The rear light of a cleaning robot shines through a window in its black fascia, and should read as one even bar. The window is 298 × 20 mm with 9 mm corner radii, in a 3 mm panel. The panel is curved: the window's ends lie about 27 mm further forward than its middle.

Behind it stand two flat LED boards of 120 × 28 × 1.6 mm, side by side, facing the window. They have no other support than your part. Measured from the window's centre, their 2.9 × 9.5 mm tapping screws sit 7 and 115 mm out on each side and 14 mm up. The boards' lit face is 41 mm ahead of the panel's outermost point. The boards weigh little. The outside is wiped with wet cloths, so no water may pass the window. Plan for 300 a year.

The part has to fill the window, scatter the light and carry the boards. It follows a doubly curved panel, and at 300 a year a mould for that shape would be hard to pay back, so I print it in opal resin.

A nose of 297 × 19 mm fills the window with 0.5 mm of play all round and stands 0.5 mm proud. Behind it a 2 mm flange, 310 × 42 mm, lies against the panel's inside and is bonded there, which also keeps water out. The flange reaches higher above the window than below it.

That upper strip carries four 7 mm bosses for the board screws. There they stand clear of the window. Their lengths follow the curve, so that all four end in one plane, and each has a 2.3 mm pilot hole. The LEDs of the 120 mm boards stay more than 20 mm from the opal, which lets their spots blend.

Boards of 120 mm would leave the bar's ends dark: they stop 121 mm out and the window runs to 149 mm, so 4 mm from its end the opal would get only about an eighth of the middle's direct light. I therefore ask the boards' designer to make each board 20 mm longer at its outer end, 140 mm in all, with two more LEDs, 129 and 139 mm from the window's centre. At the new ends the opal is only some 12 mm away, so these LEDs sit 10 mm apart, and each gives half the light of 10 mm of the present row. Of the middle's direct light, the opal 4 mm from the window's end then gets 12% from the present row, 15% from the LED at 129 mm and 72% from the one at 139 mm, 99% in all. Further in, it nowhere gets more than a third above the middle's. The screws and this part stay as they are.

The part in CadQuery (millimetres):

```python
"""Rear diffuser. +x is forward, +y left, +z up; the origin lies on the floor under the middle of the robot's axle, 632 below the window's centre and 339 ahead of the panel's outermost point."""

import math
import cadquery as cq

SIDES = (-1, 1)  # right, left
BODY = ((230, 327, -339, 295, 0, 2.35, 2.6, 0), (400, 327, -339, 295, 0, 2.35, 2.6, 0), (505, 319, -339, 295, 0, 2.35, 2.6, 0),
        (600, 297, -339, 289, 20, 2.4, 2.7, 0.04), (705, 268, -339, 274, 45, 2.45, 3.1, 0.2), (775, 300, -339, 256, 70, 2.4, 3.6, 0.38),
        (835, 336, -339, 252, 80, 2.3, 4, 0.48), (885, 314, -339, 248, 70, 2.3, 4, 0.48), (1000, 265, -339, 240, 50, 2.3, 4, 0.46))
PANEL = 3  # formed ABS
LIGHT_Z, LIGHT = 632, (298, 20)
LIGHT_HOLES = ((-54, 9), (54, 9))
LIGHT_BOARD_X = -298
LIGHT_BOARD_Y = 61


def oblong(length, width, radius, z):
    """A rounded bar along x, from -400 to -200, centred on height z."""
    return cq.Workplane("YZ", origin=(-400, 0, z)).rect(length, width).extrude(200).edges("|X").fillet(radius)


def row_at(rows, z):
    """The row at any height, on curves that pass through the given rows and never overshoot them."""
    k = min(max(sum(r[0] <= z for r in rows) - 1, 0), len(rows) - 2)
    rate = lambda i: [(q - p) / (rows[i + 1][0] - rows[i][0]) for p, q in zip(rows[i], rows[i + 1])]
    slope = lambda i: rate(min(i, len(rows) - 2)) if i in (0, len(rows) - 1) else [2 * p * q / (p + q) if p * q > 0 else 0 for p, q in zip(rate(i - 1), rate(i))]
    h = rows[k + 1][0] - rows[k][0]
    t = (z - rows[k][0]) / h
    return [(1 + 2 * t) * (1 - t) ** 2 * a + t * (1 - t) ** 2 * h * p + t * t * (3 - 2 * t) * b + t * t * (t - 1) * h * q for a, b, p, q in zip(rows[k], rows[k + 1], slope(k), slope(k + 1))]


def skin_point(rows, bearing, z, out=0):
    if out:
        along = skin_point(rows, bearing + 1, z) - skin_point(rows, bearing - 1, z)
        up = skin_point(rows, bearing, z + 3) - skin_point(rows, bearing, z - 3)
        return skin_point(rows, bearing, z) + along.cross(up).normalized() * out
    _, front, rear, half, widest, n_front, n_rear, narrowing = row_at(rows, z)
    c, s = math.cos(math.radians(bearing)), math.sin(math.radians(bearing))
    n = n_front if c > 0 else n_rear
    r = (abs(c) ** n + abs(s) ** n) ** (-1 / n)
    back = max(-c * r, 0)
    return cq.Vector(widest + c * r * (front - widest if c > 0 else widest - rear), s * r * half * (1 - narrowing * back ** 2 / (back + 0.15)), z)


def skin(rows, out=0, seam=0):
    """The solid lofted through the rows, grown by out all round. The loft closes at the bearing seam."""
    low, high = rows[0][0], rows[-1][0]
    count, rings = round((high - low) / 25), []
    for k in range(count + 1):
        z = low + (high - low) * k / count
        points = [skin_point(rows, seam + 7.5 * i, z, out) for i in range(48)]
        points = [cq.Vector(p.x, p.y, z) for p in points] if k in (0, count) else points
        edge = cq.Edge.makeSpline(points, periodic=True, parameters=list(range(49)))
        rings.append(cq.Wire.assembleEdges([edge]))
    return cq.Workplane(obj=cq.Solid.makeLoft(rings))


def skin_patch(rows, low, high, within):
    return skin(rows, high).intersect(within).cut(skin(rows, low))


light_screws = [(s * LIGHT_BOARD_Y - u, LIGHT_Z + 5 + v) for s in SIDES for u, v in LIGHT_HOLES]
screw_x = LIGHT_BOARD_X + 1.6

behind = -PANEL - 0.15
flange = skin_patch(BODY, behind - 2, behind, oblong(LIGHT[0] + 12, LIGHT[1] + 22, 8, LIGHT_Z + 3))
window = skin_patch(BODY, behind - 1, 0.5, oblong(LIGHT[0] - 1, LIGHT[1] - 1, LIGHT[1] / 2 - 1, LIGHT_Z))
posts = (
    cq.Workplane("YZ", origin=(screw_x - 60, 0, 0))
    .pushPoints(light_screws)
    .circle(7 / 2)
    .extrude(60 - 1.6)
    .intersect(skin(BODY, behind - 1))
)
pilots = (
    cq.Workplane("YZ", origin=(screw_x - 11, 0, 0))
    .pushPoints(light_screws)
    .circle(2.3 / 2)
    .extrude(11)
)

result = flange.union(window).union(posts).cut(pilots)
```
